Design the wheel that takes the drive from a servo's motor pinion: brass, module 0.3, ten teeth, profile shift +0.3, 9.0 mm away. It must turn a coaxial steel pinion (module 0.3, 11 teeth, shift +0.4, 4.14 mm over the tips, bored for a 2 mm pin) with 0.058 N m in a stall, and reaches about 3,900 rpm. Heights count from the deck under the wheel: the brass pinion stands from 0.1 to 1.7 mm, the steel pinion's lower end runs on a thrust face at 0.3, and other gears pass overhead at 1.8. The walls leave a radius of 7.9 mm. The reduction is 5 to 1, in grease, with 100,000 wheels a year.

Five to one on ten teeth makes 50 teeth, and a shift of -0.3 keeps the standard centres. The tips are 15.4 mm across, inside the 7.9 mm radius.

The load is light: 0.058 / 0.0075 = 7.7 N at the teeth. A thickness of 1.0 mm carries it and leaves air above and below in a 1.8 mm gap. I turn the blank from 7075 bar, hob it and hard-anodise it against wear.

A smooth press fit in so thin a wheel could slip, so the hole is broached to the shape of the steel pinion's own teeth, turned down to 3.6 mm. It is tight by 0.02 mm on their tips, which centre the wheel, and free on the flanks, so that the teeth find their slots. A countersink on the entry side leads them in. The wheel's own teeth are thinned by 0.075 mm, as play in this fast mesh hardly shows at the output.

The part in build123d (millimetres):

```python
"""First wheel. Z = 0 is its underside, which stands about 0.5 mm above the deck; the steel pinion enters from above."""

import math
from collections import namedtuple
from build123d import *

Gear = namedtuple("Gear", "module teeth shift backlash")
PRESSURE_ANGLE, SHIFT, SMALL_SHIFT = 20, 0.4, 0.3  # the smaller shift leaves the tips of small pinions and the roots of aluminium teeth thicker
FIRST_WHEEL = Gear(0.3, 50, -SMALL_SHIFT, 0.075)
FIRST_PINION = Gear(0.3, 11, SHIFT, 0.035)


def tip_d(gear):
    return gear.module * (gear.teeth + 2 + 2 * gear.shift)


PRESS, FLANK_PLAY = 0.02, 0.04
Stub = namedtuple("Stub", "d pilot length")  # a pinion's turned-down teeth, pressed into the broached wheel; they stand proud of it as a thrust face
FIRST_STUB = Stub(3.6, 3.0, 1.15)
SOCKET_SINK = 0.1  # how far a socket's countersink passes the stub's tips
FIRST_WHEEL_T = 1.0


def level(z):
    return Plane.XY.offset(z)


def polar(r, angle):
    return r * math.cos(angle), r * math.sin(angle)


def pillar(places, d, z0, z1, angle=0.0, mode=Mode.ADD):
    """A round boss or hole at each (x, y), d across at z0 and narrowing by the draft toward z1."""
    far = d - 2 * abs(z1 - z0) * math.tan(math.radians(angle))
    with Locations(*[(x, y, (z0 + z1) / 2) for x, y in places]):
        if angle:
            Cone(*((d / 2, far / 2) if z1 > z0 else (far / 2, d / 2)), abs(z1 - z0), mode=mode)
        else:
            Cylinder(d / 2, abs(z1 - z0), mode=mode)


def sink(place, d, z, depth, down=True):
    """A 45 degree countersink, d across at z."""
    pillar([place], d, z, z - depth if down else z + depth, 45, Mode.SUBTRACT)


def flank(gear, radius):
    """Half the angle that an involute tooth covers at that radius."""
    alpha, pitch_r = math.radians(PRESSURE_ANGLE), gear.module * gear.teeth / 2
    thickness = gear.module * (math.pi / 2 + 2 * gear.shift * math.tan(alpha)) - gear.backlash
    beta = math.acos(min(pitch_r * math.cos(alpha) / radius, 1))
    return thickness / (2 * pitch_r) + (math.tan(alpha) - alpha) - (math.tan(beta) - beta)


def teeth(gear, z=0.0, turned_to=None):
    """A spur gear's section, one tooth on +X; turned_to cuts the tips down to that diameter."""
    root, step = tip_d(gear) / 2 - 2.25 * gear.module, 2 * math.pi / gear.teeth
    tip = (turned_to or tip_d(gear)) / 2
    foot = max(gear.module * gear.teeth / 2 * math.cos(math.radians(PRESSURE_ANGLE)), root + 0.25 * gear.module)
    radii = [foot + (tip - foot) * k / 4 for k in range(5)]
    rising, falling = ([polar(r, side * flank(gear, r)) for r in radii] for side in (-1, 1))
    with BuildLine() as tooth:
        Spline(*rising)
        ThreePointArc(rising[-1], (tip, 0), falling[-1])
        Spline(*falling[::-1])
        ThreePointArc(falling[0], polar(root, step / 2), polar(foot, step - flank(gear, foot)))
    with BuildSketch(level(z)) as s:
        make_face([edge.rotate(Axis.Z, 360 * k / gear.teeth) for k in range(gear.teeth) for edge in tooth.edges()])
    return s.sketch


def socket(gear, stub):
    """A wheel's broached hole: the pinion's turned-down teeth round the drilled pilot, tight on the tips and free on the flanks, so that they find their slots."""
    with BuildSketch() as s:
        add(teeth(gear._replace(backlash=gear.backlash - FLANK_PLAY), turned_to=stub.d - PRESS))
        Circle(stub.pilot / 2)
    return s.sketch


AXIS = [(0, 0)]


def stub_seat(pinion, stub, top):
    """The socket, with a countersink at the face where the stub enters."""
    extrude(socket(pinion, stub), amount=top, mode=Mode.SUBTRACT)
    sink(*AXIS, stub.d + 2 * SOCKET_SINK, top, (stub.d - stub.pilot) / 2 + 2 * SOCKET_SINK)


gear = FIRST_WHEEL
thickness = FIRST_WHEEL_T
pinion = FIRST_PINION
stub = FIRST_STUB

with BuildPart() as p:
    extrude(teeth(gear), amount=thickness)
    stub_seat(pinion, stub, thickness)

result = p.part
```
